A leader block that draws tape through a drive hangs under a sliding link and has to turn freely about an upright axis. Measured downward from the link's underside, a fixed plate from 0.05 to 2.25 mm guides this part in a slot 4.7 mm wide that narrows to 4.2 mm, the block has a 4.1 mm bore from 4.3 to 32.25 mm and must be carried from below, and the floor of a reel hub, with a slot 9.2 mm wide, passes at 34.75 mm. The link has an M3 thread 2.8 mm deep; the block pulls sideways with up to 3 N at 23.5 mm, and 20,000 are needed a year.

One headed pin does three jobs: it is the axle for the block, the follower in the slot and the screw that holds both to the link. Stainless 304 wire is cold-headed and the thread rolled, which wastes no metal and leaves a smooth shank.

The shank is 4 mm thick, for 0.1 mm of play in the block and 0.2 mm where the slot is narrowest. It is 32.3 mm long, so the head lies 0.05 mm below the block. The head, 7 mm wide and 1.8 mm high, carries the block from below, fits the hub's slot and ends 0.65 mm above its floor. A 2 mm hexagon socket drives it from there.

The shank's shoulder seats on the link. The 3 mm thread begins with a 2.3 mm neck, the weakest section: 3 N at 23.5 mm bends it to about 59 MPa even if the slot gives no support.

The block's turning could work the thread loose: at a pitch of 0.5 mm, 1.3 turns would lower the head by 0.65 mm, on to the hub's floor. The thread therefore has a dry locking patch, put on after rolling, and a pin that has been unscrewed is replaced by a new one.

The model, in CadQuery:

```python
"""Threader pin. Screwed up into the link; the leader block stands on its head and turns on its shank.
Modelled upside down: z = 0 is the link's underside, and z runs down to the head."""

from math import cos, radians
import cadquery as cq

WALL = 2.2
M3 = 3.0

CARTRIDGE = (109, 125, 24.5)
SEAT_Z = 50
TAPE_Z = SEAT_Z + CARTRIDGE[2] / 2
PIN = 4
TAPE_GAP = 13.5
TRACK_Z = 83.5
LINK_RISE = 0.05
TRACK_TOP = TRACK_Z + WALL

FLANGE = 2
FLANGE_Z = TAPE_Z - TAPE_GAP / 2
LEADER_Z = FLANGE_Z - FLANGE
JOURNAL_LONG = TRACK_TOP + LINK_RISE - LEADER_Z + 0.05
shoulder = JOURNAL_LONG
thread_long = 3  # with a dry locking patch, so that the turning block can't unscrew it

part = (
    cq.Workplane("XZ")
    .polyline([
        (0, -thread_long), (1.2, -thread_long), (M3 / 2, 0.3 - thread_long), (M3 / 2, -0.5), (1.15, -0.5), (1.15, 0), (PIN / 2, 0),
        (PIN / 2, shoulder), (3.5, shoulder), (3.5, shoulder + 1.8), (0, shoulder + 1.8),
    ])
    .close()
    .revolve(360, (0, 0), (0, 1))
    .faces(">Z").edges().fillet(0.5)
)

hexagon = (
    cq.Workplane("XY", origin=(0, 0, shoulder + 1.8))
    .polygon(6, 2 / cos(radians(30)))
    .extrude(-1.5)
)

result = part.cut(hexagon)
```
